Front half of a tilting camera housing on a toy drone, 200,000 a year. Datum: centre of the tilt axis, x along the view, y along the axis, z up.

- The camera has a barrel 6.5 mm across and 3 long, on a body 8 x 8 x 2.5. Its 4.4 mm lens stands 0.8 ahead of the barrel. The camera is glued in from behind. The picture must be level.
- The rear half meets this one at x = 0, with a rim of 24.4 x 17 mm and 2.5 mm corners. Its two 1.4 mm tapping screws come from behind at y ±7, z 1.5, and reach x = 2.1. Its screw holes have locating recesses 3.4 mm across and 0.8 deep.
- The housing turns 90° in two cheeks at y ±12.9 to ±15.2, whose slots suit a 4 mm pivot. Each half supplies half of the pivots.
- Friction rings hold the angle, with up to 15 mN m.
- It gets knocked in crashes, outdoors.

Level pictures depend on the camera's square body, since a round barrel alone could turn. Four ribs therefore hold the 8 mm body with 0.05 of clearance a side, while a 6.6 mm socket centres the barrel.

The part is injection moulded in ABS, pulled along the view and parted at the seam. Splitting the 4 mm trunnions there lets both halves leave their moulds without slides.

Walls are 1.0 mm. The housing narrows from 24.4 x 17 at the rim to about 18 x 13 at its front face, 11 mm ahead of the axis. The lens opening flares outward so that its edge stays out of the picture.

Two 3.2 mm bosses take the screws. They run 0.8 past the seam into the rear half's recesses and line up both shells before the screws go in.

The model, in build123d:

```python
"""Camera front shell."""

import math
from build123d import *

WALL = 1.0
DRAFT = 1.0
SNUG = 0.05                                 # a side, between the shell and the camera
PILOT = 1.1
PILOT_DEEP = 4.0
BOSS = 3.2
SHELL_SPIGOT = 0.8
CAMERA_W = 24.4
CAMERA_H = 17
CAMERA_FRONT = 11
TRUNNION_D = 4
CHEEK_Y = 12.9
CHEEK_T = 2.3
CAMERA_SCREWS = [(7, 1.5), (-7, 1.5)]
BARREL_D = 6.5
BARREL_L = 3
SENSOR_W = 8
PUPIL_D = 4.4
SENSOR_RIB, SENSOR_RIB_H = 2.8, 4.6         # four ribs hold the camera's body square


def oblong(x0, x1, y0, y1, radius=0):
    return [(x0, y0, radius), (x1, y0, radius), (x1, y1, radius), (x0, y1, radius)]


def outline(points, inset=0.0, plane=Plane.XY):
    """A closed wire through anticlockwise corners (u, v, radius), each side set in by inset."""
    corners = []
    for before, (u, v, radius), after in zip(points[-1:] + points[:-1], points, points[1:] + points[:1]):
        at = Vector(u, v)
        come, go = (at - Vector(before[:2])).normalized(), (Vector(after[:2]) - at).normalized()
        at += Vector(-come.Y - go.Y, come.X + go.X) * (inset / (1 + come.dot(go)))
        turn = math.atan2(come.cross(go).Z, come.dot(go))
        radius = radius and max(radius - math.copysign(1, turn) * inset, 0.15)
        reach = radius * math.tan(abs(turn) / 2)
        middle = at + (go - come).normalized() * (radius / math.cos(turn / 2) - radius)
        corners.append((at - come * reach, middle, at + go * reach))
    edges = []
    for (start, middle, end), following in zip(corners, corners[1:] + corners[:1]):
        if (end - start).length > 1e-6:
            edges.append(Edge.make_three_point_arc(start, middle, end))
        if (following[0] - end).length > 1e-6:
            edges.append(Edge.make_line(end, following[0]))
    return plane * Wire(edges)


def stack(points, levels, plane=Plane.XY, ruled=True):
    """A loft of one outline through levels (height, set in by)."""
    return Solid.make_loft([outline(points, inset, plane.offset(z)) for z, inset in levels], ruled)


def drafted(points, root, tip, inset=0.0, plane=Plane.XY, draft=DRAFT):
    """An outline carried from height root to height tip, narrowing by the draft."""
    return stack(points, [(root, inset), (tip, inset + abs(tip - root) * math.tan(math.radians(draft)))], plane)


def prism(points, start, end, inset=0.0, plane=Plane.XY):
    return Solid.extrude(Face(outline(points, inset, plane.offset(start))), plane.z_dir * (end - start))


def pins(places, d, tip, root, draft=0.6, plane=Plane.XY):
    """Bosses or cored holes, d across at height tip and widening towards height root."""
    wide = d / 2 + abs(root - tip) * math.tan(math.radians(draft))
    way = plane.z_dir * math.copysign(1, root - tip)
    starts = [Plane(plane.from_local_coords((x, y, tip)), z_dir=way) for x, y in places]
    return [Solid.make_cone(d / 2, wide, abs(root - tip), at) if draft else Solid.make_cylinder(d / 2, abs(root - tip), at) for at in starts]


def with_image(*solids):
    return [*solids, *(s.mirror(Plane.XZ) for s in solids)]


def sensor_ribs(seat, reach):
    """Two ribs on each of two sides of a camera module, whose barrel stands on the plane seat"""
    flat, boss = SENSOR_W / 2 + SNUG, BARREL_L - 0.4
    side = [(BARREL_D / 2 - 0.6, -0.1, 0), (reach, -0.1, 0), (reach - 0.1, SENSOR_RIB_H, 0), (flat + 0.3, SENSOR_RIB_H, 0), (flat, SENSOR_RIB_H - 0.4, 0), (flat, boss, 0), (BARREL_D / 2 - 0.6, boss, 0)]
    ribs = [(drafted(oblong(x - 0.6, x + 0.6, 0, 10), -0.2, 5, draft=0.6) & prism(side, -5, 5, plane=Plane.YZ)).solid() for x in (SENSOR_RIB, -SENSOR_RIB)]
    return [seat * rib for rib in with_image(*ribs)]


def camera_section():
    return oblong(-CAMERA_W / 2, CAMERA_W / 2, -CAMERA_H / 2, CAMERA_H / 2, 2.5)


def trunnions(way):
    """The half of both trunnions that lies ahead of (way 1) or behind (-1) the housing's seam."""
    end = CHEEK_Y + CHEEK_T
    rods = pins([(0, 0)], TRUNNION_D, CAMERA_W / 2 - 0.6, end, 0, Plane.XZ)[0]
    rods = rods.chamfer(0.3, None, rods.edges().filter_by(GeomType.CIRCLE).sort_by(Axis.Y)[:1])
    return with_image((rods & prism(oblong(min(0, 5 * way), max(0, 5 * way), -20, 20), -5, 5)).solid())


def camera_front_skin(inset=0.0):
    nose = oblong(-9.6, 9.6, -7, 7, 2.5)
    return Solid.make_loft([outline(camera_section(), inset, Plane.YZ.offset(-inset)), outline(camera_section(), inset + 0.08, Plane.YZ.offset(3.8 - inset / 5)),
                            outline(nose, inset, Plane.YZ.offset(CAMERA_FRONT - 0.6 - inset * 0.7)), outline(nose, inset + 0.7 - inset * 0.4, Plane.YZ.offset(CAMERA_FRONT - inset * 1.3))], True)


seat = CAMERA_FRONT - 1.3 * WALL
with BuildPart() as front:
    add(camera_front_skin())
    add(camera_front_skin(WALL), mode=Mode.SUBTRACT)
    add(trunnions(1))
    add(pins([(0, 0)], BARREL_D + 2, seat - BARREL_L + 0.4, seat + 0.1, 0, Plane.YZ) + pins(CAMERA_SCREWS, BOSS, -SHELL_SPIGOT, seat + 0.1, plane=Plane.YZ))
    add(Part(sensor_ribs(Plane((seat, 0, 0), x_dir=(0, 1, 0), z_dir=(-1, 0, 0)).location, CAMERA_H / 2)) & camera_front_skin(WALL / 2))
    holes = pins([(0, 0)], BARREL_D + 2 * SNUG, seat, 0, 0, Plane.YZ) + pins([(0, 0)], PUPIL_D + 0.4, seat - 0.1, CAMERA_FRONT + 1, 30, Plane.YZ)
    add(holes + pins(CAMERA_SCREWS, PILOT, PILOT_DEEP - SHELL_SPIGOT, -2, 0, Plane.YZ), mode=Mode.SUBTRACT)
    with BuildSketch(Plane.YZ.offset(CAMERA_FRONT)):                            # the sunk face round the lens
        RectangleRounded(14, 9.6, 1.5)
    extrude(amount=-0.3, mode=Mode.SUBTRACT)

result = front.part
```
